Behind a bench machine, the electrics sit between two side boards whose rear edges slope down at 54 degrees. A flat cover closes this slope. The boards' outer faces are 300 mm apart, and the slope is 272 mm long from its upper corner to the rear of the base.

Four clips hold the cover 4 mm off the boards. Their M4 threads lie 134 mm either side of the middle, 45 and 250 mm down from the upper corner.

A component tube, 22 mm wide and 18 high, passes through 86 mm left of the middle as seen from the machine's front, about 126 mm down. It leans 26 degrees from square to the cover, toward the lower edge on its way out. It shakes by 0.4 mm and must touch nothing; operators push new tubes in from outside. Status lights inside should be visible. Two a year.

To keep the lights visible I use tinted clear acrylic, laser-cut in one piece. The sheet spans 268 mm between its screws, and people lean on it while changing tubes, so it is 5 mm thick: that bends 4.6 times less than 3 mm.

The cover is 300 mm wide and runs from 2 to 284 mm down the slope, past the rear of the base. Four 5 mm holes leave the M4 screws some play for the clips' scatter.

The tube's window is 26 x 26 mm. Across, that is 2 mm clear on each side. Along the slope the leaning tube needs more than its own 18 mm, and the window allows for the crossing at both faces of the sheet plus 1.5 mm above and below the tube. The gap clears the shaking yet still guides a new tube in.

The part in FreeCAD (millimetres):

```python
"""Rear cover."""

import math
import FreeCAD as App
import Part
from FreeCAD import Vector

X, Y, Z = Vector(1, 0, 0), Vector(0, 1, 0), Vector(0, 0, 1)
SIDES = (-1, 1)
PROFILE = 20
WIDTH = 340
INNER_X = WIDTH / 2 - PROFILE
MDF = 10
WALL_FRONT = 278
WALL_REAR = WALL_FRONT + MDF
GUSSET_KNEE = (308, 260)
GUSSET_SLOPE = 54
COVER, COVER_SPAN = 5, (2, 284)
CLIP = 4
CLIP_AT = (45, 250)
CLIP_REACH = 16
BLOCK_TOP = 13
CARRIAGE = Vector(-69, WALL_FRONT - BLOCK_TOP, 209)
PLATE = 15
SLIDE = Vector(-86, CARRIAGE.y - PLATE - BLOCK_TOP, 230)
NOZZLE_Y = 225
NEST = Vector(SLIDE.x, NOZZLE_Y, 133)
FEED_SLOPE = 10
FEED_LEVEL = 6
FEED_END = WALL_REAR + 4
TUBE_WIDTH = 22
TUBE_SPAN = (-8, 10)


def about(half, middle=0):
    return middle - half, middle + half


def rounded(x, y, radius, thickness):
    """A plate between two x and two y, its upright edges rounded."""
    box = Part.makeBox(x[1] - x[0], y[1] - y[0], thickness, Vector(x[0], y[0], 0))
    return box.makeFillet(radius, [e for e in box.Edges if e.BoundBox.ZLength > thickness / 2])


def rotated(point, degrees):
    c, s = math.cos(math.radians(degrees)), math.sin(math.radians(degrees))
    return point[0] * c - point[1] * s, point[0] * s + point[1] * c


def feed_rise(y):
    """Height of the feeder's rib over the nest, y behind the nest's middle."""
    return (y - FEED_LEVEL) * math.tan(math.radians(FEED_SLOPE))


def on_slope(along, out=0):
    """(y, z) of a point along the gussets' sloping edge and out from it."""
    y, z = rotated((along, out), -GUSSET_SLOPE)
    return GUSSET_KNEE[0] + y, GUSSET_KNEE[1] + z


SOCKET_AT = Vector(NEST.x, FEED_END, NEST.z + feed_rise(FEED_END - NEST.y))
TUBE_IN_SOCKET = App.Rotation(X, FEED_SLOPE)
COVER_PLACE = App.Placement(Vector(0, *on_slope(0, CLIP)), App.Rotation(X, -GUSSET_SLOPE))


def cover_window():
    """From the middle of the slope's upper corner, x runs to the right as seen from the machine's front, and y down the slope.
    The window guides the tube in, and stands clear of it while it is shaken."""
    tube = COVER_PLACE.inverse() * App.Placement(SOCKET_AT, TUBE_IN_SOCKET)
    way = tube.Rotation.multVec(Y)
    crossings = []
    for w in (TUBE_SPAN[0] - 1.5, TUBE_SPAN[1] + 1.5):
        start = tube.multVec(Vector(0, 0, w))
        for face in (0, COVER):
            crossings.append(start.y + way.y * (face - start.z) / way.z)
    return about(TUBE_WIDTH / 2 + 2, NEST.x), (round(min(crossings)), round(max(crossings)))


def make_rear_cover():
    plate = rounded(about(INNER_X), COVER_SPAN, 2, COVER)
    window = rounded(*cover_window(), 1.5, COVER)
    holes = [Part.makeCylinder(5 / 2, COVER, Vector(s * (INNER_X - CLIP_REACH), y, 0), Z) for s in SIDES for y in CLIP_AT]
    return plate.cut([window, *holes])


result = make_rear_cover()
Part.show(result)
```
